Each time a robot takes up a tool, a sprung contact lands on this part and passes up to 9 A at 24 V. It stands in an insulating laminate web, 7.5 mm thick, in a 3.5 mm hole, and its contact face must be 4.5 mm above the web. The next one is 8 mm away, centre to centre. Below the web is a hollow, 5.5 mm deep, that will be filled with resin; there a 1 mm² wire is soldered on before the part goes in. The contact face meets coolant mist while the tool is parked. A coupling has seven, so 2,800 are needed a year.

Brass C360 conducts well, solders well and turns quickly, which counts at 2,800 a year. Gold plating keeps the contact face clean in the mist.

The head is 4.7 mm wide and 4.5 mm high, with a 0.4 mm radius at the top. That leaves 3.3 mm between neighbours. Its shoulder, 0.6 mm wide all round, carries the push of the sprung contact into the web.

The shank is 3.45 mm, so it slips into its hole and is bonded there without straining the laminate. At 9.3 mm² it carries 9 A at about 1 A/mm². Its last millimetre tapers, to lead it in.

The tail is 2.8 mm thick and 3.5 mm long, so it ends 2 mm inside the resin. It has a 1.8 mm solder cup. Half of the cup's wall is milled away over 1.8 mm, so that the wire can be laid in and the joint seen.

CAD program (FreeCAD, mm):

```python
"""Power pin."""

import math

import FreeCAD as App
import Part
from FreeCAD import Vector

DRILL_POINT = 140
BLOCK_WEB = 7.5
head_d, head_h, hole_d, tail_d, tail_l, cup_d = 4.7, 4.5, 3.5, 2.8, 3.5, 1.8
POWER_TIP_R = 0.4
PIN_PLAY, PIN_LEAD = 0.05, 1  # the shanks slip in and are bonded, so the laminate is under no strain
PIN_CUP_FLOOR, PIN_CUP_OPEN = 0.5, 1.8  # half of the solder cup's wall is cut away


def point_length(d):
    return d / 2 / math.tan(math.radians(DRILL_POINT / 2))


tip_r = POWER_TIP_R

shank, tail, end = (hole_d - PIN_PLAY) / 2, tail_d / 2, -BLOCK_WEB - tail_l

head = Part.makeCylinder(head_d / 2, head_h)
head = head.makeFillet(tip_r, [e for e in head.Edges if e.CenterOfMass.z > head_h - 0.01])

contact = head.multiFuse([
    Part.makeCylinder(shank, BLOCK_WEB - PIN_LEAD, Vector(0, 0, PIN_LEAD - BLOCK_WEB)),
    Part.makeCone(tail, shank, PIN_LEAD, Vector(0, 0, -BLOCK_WEB)),
    Part.makeCylinder(tail, tail_l, Vector(0, 0, end)),
]).removeSplitter()

cup_depth = tail_l - PIN_CUP_FLOOR
cup = Part.makeCylinder(cup_d / 2, cup_depth, Vector(0, 0, end))
cup_point = Part.makeCone(cup_d / 2, 0, point_length(cup_d), Vector(0, 0, end + cup_depth))
contact = contact.cut(cup.fuse(cup_point))

opening = Part.makeBox(2 * tail_d, tail_d, PIN_CUP_OPEN, Vector(-tail_d, 0, end))
contact = contact.cut(opening)

result = contact
Part.show(result)
```
